A suspension arm on a 1.4 t warehouse robot has a pivot at one end and a swivel castor at the other, 175 mm apart. The arm's main member is an upright 12 mm steel plate, at most 39 mm deep above the castor. We need a member beside it that takes the twist when the castor swings sideways.

Requirements:
- It stands on the castor's mounting pad and is welded to it. The pad's top lies 42 mm above the pivot axis.
- It lies against the plate's outboard face and is welded along it.
- At the pivot end, a 4 mm side plate welded to its outboard side leads the twist down to the pivot boss, 45 mm in diameter.
- Worst load: 3,900 N on a castor with 35 mm of trail.
- A frame opening round the arm leaves 41 mm outboard of the plate's face and 44 mm above the pad.
- 800 a year, welded and coated with the arm.

A castor swung sideways twists the arm by 3,900 N x 35 mm = 137 N m. The 12 mm plate alone, 39 mm deep, would see about 90 MPa in shear and wind up like any open section. A closed tube does far better. In a 35 x 35 x 3 square tube, the shear is 137,000 / (2 x 1,007 x 3) = 23 MPa, where 1,007 mm² is the area inside the wall's mean line.

The 35 mm size leaves 6 mm to the frame opening outboard and 9 mm above, for the arm's movement. Flat sides suit the neighbours: one lies on the pad, one on the plate, and one takes the side plate.

The tube is 195 mm long, so it runs 10 mm past both the swivel axis and the pivot axis. It is S355 like the arm and needs only two square saw cuts. All its joints are welds.

The part in FreeCAD (millimetres):

```python
"""Neck tube. Welded on the castor pad and along the rocker's outer face: the closed section carries the twist of a castor that trails sideways.
x runs along the arm and z up. The origin is the middle of the tube, 87.5 mm from the pivot axis toward the castor and 59.5 mm above it."""

import FreeCAD as App
import Part
from FreeCAD import Vector

TUBE_R = 6
NECK = 35
NECK_WALL = 3
NECK_X = (-365, -170)  # the tube's ends, from the robot's middle: the swivel axis lies at -355 and the pivot axis at -180


def rounded_bar(length, w, h, radius):
    bar = Part.makeBox(length, w, h, Vector(-length / 2, -w / 2, -h / 2))
    long_edges = [e for e in bar.Edges if e.BoundBox.XLength > length / 2]
    return bar.makeFillet(radius, long_edges)


def make_tube(length, w, h, wall, radius):
    outer = rounded_bar(length, w, h, radius)
    inner = rounded_bar(length, w - 2 * wall, h - 2 * wall, radius - wall)
    return outer.cut(inner)


result = make_tube(NECK_X[1] - NECK_X[0], NECK, NECK, NECK_WALL, TUBE_R)
Part.show(result)
```
